Two small gearmotors lie end to end across the tail of a tracked toy, and one piece must keep both in their pockets and hold down their leads. Measure from the motors' common axis and the hull's centreline. Each motor can is 12 mm wide and 10 mm high, and runs from 10.2 to 25.2 mm out; a bearing boss 5 mm across stands 1 mm out of its inner end, and solder tabs stick out 3 mm behind it near axis height. A saddle 8 mm long and 22 mm wide is centred 11.6 mm ahead of the axis, its top 5.2 mm above it, with 1.8 mm pilot holes 3.25 mm each side and lead grooves 7 mm each side. The lid's hook, 10 mm wide, comes down 3 to 6 mm behind the axis, and swings 4.4 mm forward on its way. A stalled motor twists with 0.12 N m, which lifts one edge of it with about 10 N. Ten pieces a year, used indoors.

Both motors need holding down and stopping endways, and a single plate reaches both from the saddle. It is 18.5 x 36 mm and 2.4 mm thick, and covers the inner 7.8 mm of each can with 0.2 mm of play. If both motors lift with 10 N at its far edge, the stress across the screw holes is 290 / 30 = 10 MPa, which is little for PLA.

Two lugs reach 2.4 mm down behind the cans, 0.2 mm from their ends, and stop the motors from sliding inward. They end above the solder tabs, and 0.3 mm above the bearing bosses. A notch 12 mm wide and 7 mm deep lets the lid's hook swing past. Two tapping screws go into the saddle between the lead grooves, so the same plate closes the grooves over the wires.

It prints solid on its top face with the lugs upward, so nothing needs support.

CAD program (build123d, mm):

```python
"""Motor clamp. x = 0 is the motors' axis, with x forward, and y = 0 the hull's centreline; z = 0 is the plate's underside, 5.2 above that axis."""

from build123d import *

LEAD_IN = 0.3
HOOK_W = 10
PITCH, RUN = 10.8, 12
TRACK_GAUGE = 94.4
WHEEL_W = 4.8
FRONT_X = 65.5
MOTOR_GEARS = 9
MOTOR_CAN = 15
MOTOR_PLAY = 0.2
POD_SHOULDER = 1
CLIP_SLOT_L = 2.7
BUSH_PROUD = 0.2
HUB_BUSH = dict(bore=6, d=10, length=6, flange_d=14, flange_t=2, edge=0.3)
HUB_COLLAR_L = 1
END_FLOAT = 0.1
MOTOR_CLAMP_FROM, MOTOR_CLAMP_TO, MOTOR_CLAMP_W, HOOK_NOTCH_L = -67, -48.5, 36, 7
LUG_L, LUG_T, LUG_H = 6, 1.6, 2.4
SADDLE_L = 8
SADDLE_SCREW_GAP = 6.5
CLAMP_T = 2.4
SCREW_HOLE = 2.4
REAR_X = FRONT_X - RUN * PITCH
WHEEL_Y = TRACK_GAUGE / 2 - WHEEL_W / 2  # inner face
POD_Y = WHEEL_Y - HUB_COLLAR_L - END_FLOAT - HUB_BUSH["flange_t"]
SEAT_L = HUB_BUSH["length"] - HUB_BUSH["flange_t"] - BUSH_PROUD
MOTOR_Y = POD_Y - SEAT_L - CLIP_SLOT_L - POD_SHOULDER  # the gearbox's face
CAN_END_Y = MOTOR_Y - MOTOR_GEARS - MOTOR_CAN
SADDLE_X = MOTOR_CLAMP_TO - SADDLE_L / 2
SIDES = (-1, 1)  # right, left
SADDLE_SCREWS = [(SADDLE_X, side * SADDLE_SCREW_GAP / 2) for side in SIDES]
DOWN = (Align.CENTER, Align.CENTER, Align.MAX)

# It lies over both motors and their leads, with a lug behind each can and a notch for the lid's hook
with BuildPart() as clamp:
    with BuildSketch():
        with Locations(((MOTOR_CLAMP_FROM + MOTOR_CLAMP_TO) / 2 - REAR_X, 0)):
            RectangleRounded(MOTOR_CLAMP_TO - MOTOR_CLAMP_FROM, MOTOR_CLAMP_W, 2)
        with Locations((MOTOR_CLAMP_FROM - REAR_X, 0)):
            RectangleRounded(2 * HOOK_NOTCH_L, HOOK_W + 2, 1, mode=Mode.SUBTRACT)
        with Locations(*[(x - REAR_X, y) for x, y in SADDLE_SCREWS]):
            Circle(SCREW_HOLE / 2, mode=Mode.SUBTRACT)
    extrude(amount=CLAMP_T)
    with Locations((MOTOR_CLAMP_FROM + LUG_L / 2 - REAR_X, 0, 0)):
        with GridLocations(0, 2 * (CAN_END_Y - MOTOR_PLAY) - LUG_T, 1, 2):
            Box(LUG_L, LUG_T, LUG_H, align=DOWN)
    chamfer(clamp.edges().group_by(Axis.Z)[0].filter_by(Axis.X), LEAD_IN)

result = clamp.part
```
